Trays of moulds enter a dispensing booth through its left side. We need the wall for that bay.

- The bay lies between two 40 mm square posts 920 mm apart and two 40 mm rails 438 mm apart. The wall's face lies flush with the tubes' outer faces.
- Datum: the bay's lower front corner.
- A belt 424 mm wide runs from 88 to 512 mm behind the front post, its top 214.5 mm up. Its end drum, 79 mm across with the belt, ends 11.5 mm inside the outer face.
- Trays and moulds stand up to 60 mm above the belt.
- The front post has 3.3 mm pilot holes at heights 330, 378 and 426 mm, 20 mm behind the outer face.
- Hands reach through the opening.
- Indoors; 60 a year.

A flat sheet of this size would drum and flex, so all four edges are folded back 25 mm to make a pan of 1.5 mm DC01. It measures 919 x 437.5 mm, which lets it slip into the bay. The 25 mm depth also brings the front flange past the post's pilot holes, 20 mm in.

The opening is 640 x 200 mm with 5 mm corners. It starts 138 mm up and leaves 123 mm above the belt, twice what the moulds need.

It also weakens the wall: beside it remain strips of only about 50 mm at the front and 230 mm at the rear. The lower edge is welded to its rail, and three screws through the front flange hold its upper part to the post. Cut edges are brushed to a 0.25 mm break before coating.

CAD program (build123d, mm):

```python
"""Entry wall, drawn about the middle of its outer face: x runs to the rear, y up, z into the booth.

The bay's lower front corner lies at x = -459.5, y = -218.75. WAIST_Z and MID_Z (the rails' centre lines), HATCH_Z and WALL_SCREW_Z are heights above the ground.
"""

from build123d import *

DEPTH = 1000
TUBE = 40
INNER_D = DEPTH - 2 * TUBE
WAIST_Z = 642
MID_Z = 1120
SHEET, PAN_DEPTH, PAN_GAP = 1.5, 25, 0.5
EDGE_BREAK = 0.25  # brushed onto the cut edges, which hands meet
HATCH_Y, HATCH_Z = (-410, 230), (800, 1000)  # the line's way through the side walls
WALL_SCREW_Z = (992, 1040, 1088)
CLEAR = {3: 3.4, 4: 4.5, 5: 5.5, 6: 6.6, 8: 9}  # ISO 273
X, Y, Z = Vector(1, 0, 0), Vector(0, 1, 0), Vector(0, 0, 1)
BOTH = (-1, 1)
CUT = Mode.SUBTRACT
STANDING = (Align.CENTER, Align.CENTER, Align.MIN)


def at(point, z=Z, x=None):
    """A place: its origin, and the ways of its z and x."""
    return Location(Plane(point, (Y if abs(z.X) > 0.9 else X) if x is None else x, z))


def bosses(d, length, way, points, mode=Mode.ADD):
    with Locations(*[at(p, way) for p in points]):
        Cylinder(d / 2, length, align=STANDING, mode=mode)


def holes(d, depth, way, points):
    bosses(d, depth, way, points, CUT)


def plate(xs, ys, z, t, radius=0):
    with BuildSketch(Plane.XY.offset(z)) as outline:
        with Locations((sum(xs) / 2, sum(ys) / 2)):
            Rectangle(xs[1] - xs[0], ys[1] - ys[0])
        if radius:
            fillet(outline.vertices(), radius)
    extrude(outline.sketch, t)


def centred(size, middle=0):
    return middle - size / 2, middle + size / 2


def flange(middle, length, out, up, height, t):
    """A square bend of inside radius t. It starts at middle, on the sheet's outer face, runs out and turns up to height."""
    with BuildSketch(Plane(middle, out, out.cross(up))) as section:
        with Locations((0, 2 * t)):
            Circle(2 * t)
            Circle(t, mode=CUT)
        Rectangle(2 * t, 2 * t, align=Align.MIN, mode=Mode.INTERSECT)
        with Locations((t, 2 * t)):
            Rectangle(t, height - 2 * t, align=Align.MIN)
    extrude(section.sketch, length / 2, both=True)


def pan(width, height, depth, t=SHEET):
    """A sheet on z = 0 with all four edges folded up."""
    w, h = width - 4 * t, height - 4 * t
    plate(centred(w), centred(h), 0, t)
    for s in BOTH:
        flange((s * w / 2, 0, 0), h - t, s * X, Z, depth, t)
        flange((0, s * h / 2, 0), w - t, s * Y, Z, depth, t)


def break_edges(sheet, t, size, is_pan=False):
    """Breaks the cut edges on both sides of a sheet piece, all but those of its screw holes and of a pan's closed corners."""
    normals, corner = {}, sheet.bounding_box().max
    for face in sheet.faces():
        for edge in face.edges():
            middle = edge @ 0.5
            in_corner = is_pan and max(corner.X - abs(middle.X), corner.Y - abs(middle.Y)) < 4 * t
            if abs(edge.length - t) > 0.01 and not in_corner and not (edge.is_closed and edge.radius < 5):
                normals.setdefault(edge, []).append(face.normal_at(middle))
    if size:
        chamfer([edge for edge, (a, b) in normals.items() if abs(a.dot(b)) < 0.1], size)


def pan_height(low, high):
    return high - low - TUBE - PAN_GAP


def pan_middle(low, high):
    return low + TUBE / 2 + pan_height(low, high) / 2


edge = EDGE_BREAK
low = WAIST_Z
high = MID_Z
hatch = 1
edge = edge

with BuildPart() as part:
    pan(INNER_D - 2 * PAN_GAP, pan_height(low, high), PAN_DEPTH)
    if hatch:
        with BuildSketch():
            with Locations((hatch * sum(HATCH_Y) / 2, sum(HATCH_Z) / 2 - pan_middle(low, high))):
                RectangleRounded(HATCH_Y[1] - HATCH_Y[0], HATCH_Z[1] - HATCH_Z[0], 5)
        extrude(amount=SHEET, mode=CUT)
        holes(CLEAR[4], SHEET, hatch * X, [(hatch * (PAN_GAP - INNER_D / 2), z - pan_middle(low, high), TUBE / 2) for z in WALL_SCREW_Z])
    break_edges(part.part, SHEET, edge, is_pan=True)

result = part.part
```
